The top of a bench refrigerated bath carries the tank and the control head, and lid and head seal on it; 7 kg of liquid alone hangs 7 x 9.81 = 69 N on it, and it meets water, glycol and silicone oil at -25 to 150 °C. From the tank's centre on the top face (mm, y rearwards), the tank is 168 x 342 inside with 30 corners, a mouth radius of 5 and a flange reaching 12 out from its walls; the head's M4 screws are at x ±101, y 13 and 175, and the lid's foam lies outside x ±91 and in front of y -189. It rests on the front frame's flange, y -212 to -193, with M4 at x ±80, y -204, and laps the rear panel's outer face at y 197, with M4 at x ±70, 8.5 down; the side panels end 13 down, and 3,000 are needed a year.

Hot and cold liquids are spilled here and the tank is welded on, so the deck is stainless 304. It is 1.2 mm sheet, laser-cut, brushed, folded, welded at the corners and passivated.

The opening is 178 x 352 mm with 35 mm corners: 5 mm outside the tank's walls all round, just where the mouth's radius runs out into the flange. That leaves 12 - 5 = 7 mm of flange under the deck for a seam weld, and no ledge in the way of a rack.

Beside the opening only (231 - 178) / 2 = 26.5 mm of sheet is left to carry the tank. A rim folded down 12.7 mm makes an angle of each strip; it ends 0.3 mm above the side panels. At the rear the rim laps over the panel and has two 4.8 mm screw holes. At the front two M4 x 12 studs, welded under the sheet at x ±80, y -204, go down through the frame's flange and take nuts below it; they need no holes in the deck, and the program doesn't draw them. The head's four holes are 5.4 mm for clinch nuts, because nobody can hold a nut underneath once the head is on.

CAD program (CadQuery, mm):

```python
"""Deck. z = 0 is its top face; y = 0 lies 195 mm in front of the tank's centre."""

import cadquery as cq

PANEL_T, FRAME_T = 1.0, 1.2  # sheet gauges; the inside bend radius is one thickness
EDGE_BREAK = 0.25  # on the cut edges of sheets that are too large to tumble
M4_CLEAR = 4.8
M4_CLINCH = 5.4
DEPTH = 393
REAR_Y = DEPTH - PANEL_T
DECK_W, DECK_FRONT, DECK_RIM = 231, -27, 12.7
TANK_W = 168
TANK_L = 342
TANK_Y = 195
TANK_R = 30
MOUTH_R = 5
PUMP_Y = 283
PLATE_SCREW_X = 101
PLATE_SCREW_Y = (-75, 87)
SIDES = (-1, 1)


def folded(plane, a, rim, t, width):
    """A strip of sheet, centred on the plane, with both ends bent down at a from the middle."""
    return (
        cq.Workplane(plane)
        .moveTo(a, -rim)
        .lineTo(a, -2 * t)
        .tangentArcPoint((a - 2 * t, 0), relative=False)
        .lineTo(-a + 2 * t, 0)
        .tangentArcPoint((-a, -2 * t), relative=False)
        .lineTo(-a, -rim)
        .lineTo(-a + t, -rim)
        .lineTo(-a + t, -2 * t)
        .tangentArcPoint((-a + 2 * t, -t), relative=False)
        .lineTo(a - 2 * t, -t)
        .tangentArcPoint((a - t, -2 * t), relative=False)
        .lineTo(a - t, -rim)
        .close()
        .extrude(width / 2, both=True)
    )


def tray(width, length, rim, t):
    """A sheet under z = 0 with its rim turned down; the corners close to a weld gap."""
    strips = []
    for plane, a, b in (("XZ", width / 2, length), ("YZ", length / 2, width)):
        flanges = (
            cq.Workplane(plane)
            .pushPoints([(s * (a - t / 2), -rim / 2 - t) for s in SIDES])
            .rect(t, rim - 2 * t)
            .extrude(b / 2 - t - 0.15, both=True)
        )
        strips.append(folded(plane, a, rim, t, b - 4 * t).union(flanges))
    return strips[0].union(strips[1])


rear = REAR_Y + FRAME_T
deck = tray(DECK_W, rear - DECK_FRONT, DECK_RIM, FRAME_T).translate((0, (DECK_FRONT + rear) / 2, 0))

# the long cut edges of the rim, below the bends
deck = (
    deck.edges("%LINE")
    .filter(lambda e: e.Center().z < -3 * FRAME_T and e.Length() > 4 * FRAME_T)
    .chamfer(EDGE_BREAK)
)

# the tank's mouth
mouth_w, mouth_l = TANK_W + 2 * MOUTH_R, TANK_L + 2 * MOUTH_R
mouth = (
    cq.Workplane("XY", origin=(0, TANK_Y, 0))
    .rect(mouth_w, mouth_l)
    .extrude(-FRAME_T)
    .edges("|Z")
    .fillet(TANK_R + MOUTH_R)
)
deck = (
    deck.cut(mouth)
    .edges(
        cq.selectors.BoxSelector(
            (-mouth_w / 2 - 1, TANK_Y - mouth_l / 2 - 1, -FRAME_T - 1),
            (mouth_w / 2 + 1, TANK_Y + mouth_l / 2 + 1, 1),
        )
    )
    .filter(lambda e: e.Length() > 4 * FRAME_T)
    .chamfer(EDGE_BREAK)
)

plate_screws = (
    cq.Workplane("XY", origin=(0, PUMP_Y, 0))
    .pushPoints([(s * PLATE_SCREW_X, y) for s in SIDES for y in PLATE_SCREW_Y])
    .circle(M4_CLINCH / 2)
    .extrude(-FRAME_T)
)
rim_screws = (
    cq.Workplane("XZ", origin=(0, rear, 0))
    .pushPoints([(s * 70, -8.5) for s in SIDES])
    .circle(M4_CLEAR / 2)
    .extrude(FRAME_T)
)

result = deck.cut(plate_screws).cut(rim_screws)
```
